Closing the inboard side of a wheel motor, this cover turns with the wheel and holds its second bearing. Along the axle from the tyre's middle (z, positive outward, mm) the hub ends at z −23 with a bore of 114 and six M4 threads on a 122 circle, and the tyre, bore 130, ends there too. A 6003 bearing, 35 × 10, belongs at z −31 to −21 and takes up to 800 N across the axle and 320 N along it; a shaft seal, 28 × 5, runs on the 17 axle inboard of it; a magnetic ring with a bore of 38.1 is to be centred on the face at z −21. A fixed clamp begins at z −41. Floors are dusty and get mopped; 400 are made yearly.

The bearing must run true with the hub's bore, so spigot, bearing seat and seal seat are turned in one chucking from 6061. The spigot is 113.95 mm, which leaves 0.05 mm in the bore. The screw holes are drilled in a jig, and powder coating is masked from the seats and the whole inner side, spigot and pilot included: a coat of some 0.07 mm adds 0.14 mm to a diameter, and the spigot has only 0.05 mm to spare.

The flange is 4 mm thick and 134 mm across, so it overlaps the tyre's bore by 2 mm a side and backs the bond there. A boss of 44 mm leaves 4.5 mm of wall round the bearing, whose seat is 0.02 mm under size because the outer ring turns under a standing load and must be pressed.

Behind the bearing a shoulder at z −31 takes its thrust. The seal follows 1 mm further in, against a lip with a 22 mm hole. The boss ends at z −38.5, 2.5 mm from the clamp. On the inner face a pilot 38 mm across and 1 mm high centres the magnetic ring.

CAD program (build123d, mm):

```python
"""Hub cover. Centred in the hub by its spigot; carries the inner bearing, the seal and the encoder ring."""

import math
from build123d import *

CLEAR = {3: 3.4, 4: 4.5, 5: 5.5, 6: 6.6}
TYRE_HALF = 23
HUB_D = 134
ROTOR_D = 114
INNER_BEARING = (17, 35, 10, 22.8)
SEAL = (17, 28, 5)
COVER_FACE, COVER_BACK, COVER_BOSS, COVER_END, COVER_LIP, ENCODER_PILOT = -21, -27, 44, -38.5, 22, 38
COVER_SEAT = COVER_FACE - INNER_BEARING[2]
SEAL_Z = COVER_SEAT - 1 - SEAL[2]
COVER_SCREWS = [(61 * math.cos(math.radians(a)), 61 * math.sin(math.radians(a))) for a in range(0, 360, 60)]
PRESS = 0.02
SLIP = 0.05


def level(z):
    """The plane at height z; its sketches are (x, y), and it faces up."""
    return Plane.XY.offset(z)


def rounds(plane, spots, d, depth, mode=Mode.ADD):
    """Round bosses at spots, from the plane along its normal."""
    with BuildSketch(plane) as circles:
        with Locations(*spots):
            Circle(d / 2)
    extrude(circles.sketch, depth, dir=plane.z_dir, mode=mode)


def holes(plane, spots, d, depth):
    rounds(plane, spots, d, depth, Mode.SUBTRACT)


def turned(outline, mode=Mode.ADD):
    """Revolves an outline of (diameter, z) about the z axis."""
    with BuildSketch(Plane.XZ) as section:
        Polygon(*[(d / 2, z) for d, z in outline], align=None)
    revolve(section.sketch, Axis.Z, mode=mode)


spigot, seat, mouth = ROTOR_D - SLIP, INNER_BEARING[1] - PRESS, COVER_FACE + 1
with BuildPart() as cover:
    turned([(COVER_LIP, COVER_END), (COVER_BOSS - 2, COVER_END), (COVER_BOSS, COVER_END + 1), (COVER_BOSS, COVER_BACK), (HUB_D - 1, COVER_BACK), (HUB_D, COVER_BACK + 0.5),
            (HUB_D, -TYRE_HALF), (spigot, -TYRE_HALF), (spigot, COVER_FACE - 0.5), (spigot - 1, COVER_FACE), (ENCODER_PILOT, COVER_FACE), (ENCODER_PILOT, mouth),
            (seat + 1, mouth), (seat, mouth - 0.5), (seat, COVER_SEAT), (SEAL[1] + 1, COVER_SEAT), (SEAL[1], COVER_SEAT - 0.5), (SEAL[1], SEAL_Z), (COVER_LIP, SEAL_Z)])
    holes(level(COVER_BACK), COVER_SCREWS, CLEAR[4], -TYRE_HALF - COVER_BACK)

result = cover.part
```
